Top plate of a tilting cradle. It carries a slewing ring, with a turntable on it, and the gear motor that turns it. Datum: the ring's centre.

- Fits between side plates at y ±335 and end plates at x ±440; all are welded to it.
- Ring above: bore 394, seating face out to 471, sixteen M12 x 45 screws on a 428 circle, first at 11.25 degrees, with 27 mm of each in the ring.
- Overturning moment 3.8 kN m; the ring needs a flat seat and centring.
- Gear motor below at (330, 0): spigot 130, six M10 screws on a 165 circle, first at 30 degrees.
- Two brush holders, 44 diameter, pass through at (0, ±150), each with M6 screws at x ±31.
- Hand access from below to grease nipples in the ring's bore at (±197, 0).
- M10 lifting eyes at (±395, ±290).

An 880 x 670 plate of S235, 20 mm thick, is laser-cut. The ring seat, motor seat and holes are machined only after the cradle is welded, since welding would pull a finished seat out of flat.

The ring seat is milled 2 mm deep, from 393.8 to 480 diameter. The island left inside it centres the ring's 394 bore. Under the seat 18 mm remains, exactly what the M12 x 45 screws reach: 1.5 diameters of thread. The overturning moment pulls the worst screw with only 4 x 3,800/(16 x 0.428) = 2.2 kN.

Holes of 45 clear the brush holders. Two 80 mm holes at x ±152 let a hand reach the nipples, and stop 4.9 mm short of the island's edge, so the centring stays whole.

The model, in build123d:

```python
"""Deck."""

import math
from build123d import *

CRADLE_HALF_L = 450
CRADLE_HALF_W = 350
SIDE_T = 15
END_T = 10
DECK_T = 20
DECK_HALF_L = CRADLE_HALF_L - END_T
DECK_HALF_W = CRADLE_HALF_W - SIDE_T
HAND_HOLE_X, HAND_HOLE_D = 152, 80  # reach the slewing ring's nipples, and let the brushes' dust out
DECK_PADS = [(i * 395, j * 290) for i in (-1, 1) for j in (-1, 1)]
MODULE = 5
B5_PCD = 165
B5_SPIGOT = 130
RING_TEETH, TURN_TEETH = 114, 18
TURN_CENTRES = MODULE * (RING_TEETH + TURN_TEETH) / 2
RING_SEAT_DEPTH = 2
RING_BORE = 394
RING_BALLS = 474
INNER_PCD = 428
RING_SCREWS = 16
BRUSH_Y = 150
GUIDE_D = 44
GUIDE_SCREW_X = 31
LOW, CUT = (Align.CENTER, Align.CENTER, Align.MIN), Mode.SUBTRACT


def polar(r, angle):
    return r * math.cos(math.radians(angle)), r * math.sin(math.radians(angle))


def circle_of(d, count, first=0):
    return [polar(d / 2, first + 360 * k / count) for k in range(count)]


def rod(d, z0, z1, at=((0, 0),), on=Plane.XY, mode=Mode.ADD):
    with Locations(*[on.location * Pos(x, y, z0) for x, y in at]):
        Cylinder(d / 2, z1 - z0, align=LOW, mode=mode)


def bore(d, z0, z1, at=((0, 0),), on=Plane.XY):
    rod(d, z0, z1, at, on, CUT)


def block(x0, x1, y0, y1, z0, z1, radius=0, on=Plane.XY, mode=Mode.ADD):
    with BuildSketch(on.offset(z0)) as outline:
        with Locations(((x0 + x1) / 2, (y0 + y1) / 2)):
            RectangleRounded(x1 - x0, y1 - y0, radius) if radius else Rectangle(x1 - x0, y1 - y0)
    extrude(outline.sketch, amount=z1 - z0, mode=mode)


INNER_SCREWS = circle_of(INNER_PCD, RING_SCREWS, 180 / RING_SCREWS)
GEAR_MOTOR_HOLES = circle_of(B5_PCD, 6, 30)
GEAR_MOTOR_SCREWS = [(TURN_CENTRES + x, y) for x, y in GEAR_MOTOR_HOLES]
BRUSHES = [(0, BRUSH_Y), (0, -BRUSH_Y)]
GUIDE_SCREWS = [(s * GUIDE_SCREW_X, y) for _, y in BRUSHES for s in (-1, 1)]
RING_SEAT = (RING_BORE - 0.2, RING_BALLS + 6)

with BuildPart() as deck:
    block(-DECK_HALF_L, DECK_HALF_L, -DECK_HALF_W, DECK_HALF_W, 0, DECK_T)
    with BuildSketch(Plane.XY.offset(DECK_T)):  # seat and pilot of the slewing ring
        Circle(RING_SEAT[1] / 2)
        Circle(RING_SEAT[0] / 2, mode=CUT)
    extrude(amount=-RING_SEAT_DEPTH, mode=CUT)
    bore(12, 0, DECK_T, INNER_SCREWS)
    bore(B5_SPIGOT, 0, DECK_T, [(TURN_CENTRES, 0)])
    bore(10, 0, DECK_T, GEAR_MOTOR_SCREWS)
    bore(GUIDE_D + 1, 0, DECK_T, BRUSHES)
    bore(HAND_HOLE_D, 0, DECK_T, [(-HAND_HOLE_X, 0), (HAND_HOLE_X, 0)])
    bore(6, 0, DECK_T, GUIDE_SCREWS)
    bore(10, 0, DECK_T, DECK_PADS)

result = deck.part
```
